Behind the motor of a 110 V hand tool we need one part to hold the electrical pieces and anchor the rear cover. Measure from the motor's rear face on its axis: x rearward, y away from the switch pad, z across.

The motor offers M3 threads at z ±14 in its flat rear face, which measures 42 mm across y and 37 mm across z. Its terminals stand on that face at y −17.5 to −8, z 7 to 12, and its earth screw at y 11.5, z −12; two 7 mm holes, at y −12, z −10 and at y 12, z 11, let in its cooling air. All of these must stay clear. The microswitch, 6.4 mm thick, has holes at (15.25, −7.7) and (24.75, −7.7); the fuse holder has one at (17, 10.2). The pad's leaf spring is fixed at (50.7, −10.3) and its root lies along y −15. A hard squeeze brings the pad's tail to y −19.4, between x 27 and 32, with 50 N.

A 7 mm cord comes in on the axis and is gripped at x 57 by a separate bar, which two 2.9 mm tapping screws at y ±7.5 draw down on it; the cord may be pulled with 100 N. The cover's two 2.9 mm tapping screws come in at y ±15, where the cover bears at x 78. The cover leaves 22 mm each side of the axis there. Live parts are close by. 20,000 a year.

I make this as one moulding in flame-retardant PA6-GF30, because live parts sit on it and it needs many bosses. A flat deck 2 mm thick on the motor's mid-plane carries everything, so the parts go on from above. The mould parts along the deck, and slides form the motor's face and the cover screws' pilots.

A wall 2.7 mm thick stands against the motor for the two M3 screws, and a gusset ties it to the deck. Rails 2 mm thick stiffen the long edges. One of them stands up at y −15, behind the leaf spring's root, and keeps the spring from turning on its single screw.

The deck's edge at y −19.4 is the pad's stop. At x 57 two posts flank the cord, with two low ribs between them that bite into its jacket. The cover's screws get bosses with 12.5 mm pilots, enough for 11 mm of thread. The 100 N pull is still to be tested.

The model, in CadQuery:

```python
"""Switch carrier. The motor's rear face, the brief's datum, lies at x = 86 (MOTOR_END); y and z are the brief's."""

from math import radians, tan
import cadquery as cq


def slope(angle):
    return tan(radians(angle))


LONG_DRAFT = 0.6
WELL_Y = 15
WELL_END = 164
MOTOR_X = 20
MOTOR_L = 66
MOTOR_FLATS = 37
MOTOR_END = MOTOR_X + MOTOR_L
CARRIER_SCREW_Z = 14
TAIL_X = 118
DECK_HALF, DECK_EDGE, CARRIER_HALF, CARRIER_WALL, RAIL_T, RAIL_H = 1, -19.4, 17, 2.7, 2, 5
SWITCH_AT = (106, -7.7)
SWITCH_PITCH = 9.5
FUSE_AT = (103, 10.2)
GRIP_X = 143
GRIP_Y = 7.5
GRIP_Z = 6.7
LEAF_SCREW_AT = (136.7, -10.3)


def boss(r, low, high, angle):
    """A round boss from low to high, of radius r on the parting plane z = 0 and drafted away from it."""
    levels = [low, 0, high] if low < 0 < high else [low, high]
    corners = [(0, low), *[(r - abs(z) * slope(angle), z) for z in levels], (0, high)]
    return cq.Workplane("XZ").polyline(corners).close().revolve(360, (0, 0, 0), (0, 1, 0))


def slab(x0, x1, y0, y1, low, high, angle):
    """A drafted block between two corners."""
    solid = cq.Workplane("XY")
    for depth in (low, high):
        if depth:
            half = (
                cq.Workplane("XY", origin=((x0 + x1) / 2, (y0 + y1) / 2, 0))
                .rect(x1 - x0, y1 - y0)
                .extrude(depth, taper=angle)
            )
            solid = solid.union(half)
    return solid


def block(x0, x1, y0, y1, z0, z1):
    return cq.Workplane("XY", origin=(x0, y0, z0)).box(x1 - x0, y1 - y0, z1 - z0, centered=False)


def switch_holes():
    return [(SWITCH_AT[0] + side * SWITCH_PITCH / 2, SWITCH_AT[1]) for side in (-1, 1)]


def carrier_pins():
    """The carrier's holes along x: two for the screws into the motor, then two pilots for the cover's screws."""
    return [
        cq.Solid.makeCylinder(1.7, CARRIER_WALL, cq.Vector(MOTOR_END, 0, z), cq.Vector(1, 0, 0))
        for z in (-CARRIER_SCREW_Z, CARRIER_SCREW_Z)
    ] + [
        cq.Solid.makeCone(1.25, 1.12, 12.5, cq.Vector(WELL_END, y, 0), cq.Vector(-1, 0, 0))
        for y in (-WELL_Y, WELL_Y)
    ]


# the deck behind the motor that carries switch, fuse, the pad's spring, cord clamp and cover
wall_to, ramp = MOTOR_END + CARRIER_WALL, [(TAIL_X + 2, DECK_EDGE), (TAIL_X + 7, -CARRIER_HALF)]
carrier = (
    cq.Workplane("XY")
    .polyline([
        (MOTOR_END, DECK_EDGE), *ramp, (WELL_END - 2, -CARRIER_HALF), (WELL_END - 2, 4 - CARRIER_HALF), (GRIP_X + 7, -6),
        (GRIP_X + 7, 6), (WELL_END - 2, CARRIER_HALF - 4), (WELL_END - 2, CARRIER_HALF), (MOTOR_END, CARRIER_HALF),
    ])
    .close()
    .extrude(DECK_HALF, both=True)
)

# the wall that is screwed to the motor, its gussets, and the rails along the deck
gusset = (
    cq.Workplane("XZ", origin=(0, 4.5, 0))
    .polyline([(wall_to - 1, -10), (wall_to + 25, 0), (wall_to - 1, 10)])
    .close()
    .extrude(2, both=True)
    .intersect(slab(MOTOR_END, wall_to + 30, 3.6, 5.4, -11, 11, LONG_DRAFT))
)
carrier = (
    carrier
    .union(slab(MOTOR_END - 1, wall_to, -7, 7, -MOTOR_FLATS / 2, MOTOR_FLATS / 2, LONG_DRAFT))
    .union(slab(MOTOR_END - 1, wall_to, DECK_EDGE, CARRIER_HALF, -RAIL_H, 0, LONG_DRAFT))
    .union(slab(MOTOR_END - 1, wall_to, DECK_EDGE, -6, 0, RAIL_H, LONG_DRAFT))
    .union(gusset)
    .union(slab(MOTOR_END + 1, WELL_END - 12, CARRIER_HALF - RAIL_T, CARRIER_HALF, -4, 4, 1))
    .union(slab(MOTOR_END + 1, WELL_END - 12, -CARRIER_HALF, RAIL_T - CARRIER_HALF, -RAIL_H, 0, 1))
    # it keeps the pad's spring from turning
    .union(slab(LEAF_SCREW_AT[0], WELL_END - 12, -CARRIER_HALF, RAIL_T - CARRIER_HALF, 0, RAIL_H, 1))
)

# bosses for the switch, the fuse holder, the spring, the cord clamp and the cover, and two ribs that bite the cord
screws = [*switch_holes(), FUSE_AT, LEAF_SCREW_AT]
for x, y in screws:
    carrier = carrier.union(boss(2.5, -6.5, 0, 1).translate((x, y, 0)))
carrier = carrier.cut(cq.Workplane("XY").pushPoints(screws).circle(1.8 / 2).extrude(MOTOR_FLATS, both=True))

grips = [(GRIP_X, -GRIP_Y), (GRIP_X, GRIP_Y)]
for x, y in grips:
    carrier = carrier.union(boss(3.2, -4, GRIP_Z, 1).translate((x, y, 0)))
carrier = carrier.cut(cq.Workplane("XY").pushPoints(grips).circle(2.4 / 2).extrude(MOTOR_FLATS, both=True))

for x in (GRIP_X - 2, GRIP_X + 2):
    carrier = carrier.union(block(x - 0.6, x + 0.6, 2 - GRIP_Y, GRIP_Y - 2, 0, DECK_HALF + 0.6))
for y in (-WELL_Y, WELL_Y):
    carrier = carrier.union(
        cq.Workplane("XZ", origin=(0, y, 0))
        .polyline([(WELL_END - 15, 0), (WELL_END - 14, -3.2), (WELL_END, -3.2), (WELL_END, 0)])
        .close()
        .revolve(360, (0, 0, 0), (1, 0, 0))
    )
for pin in carrier_pins():
    carrier = carrier.cut(cq.Workplane(obj=pin))

# the wall ends flat on the motor
carrier = carrier.cut(block(MOTOR_END - 5, MOTOR_END, -30, 30, -30, 30))

result = carrier
```
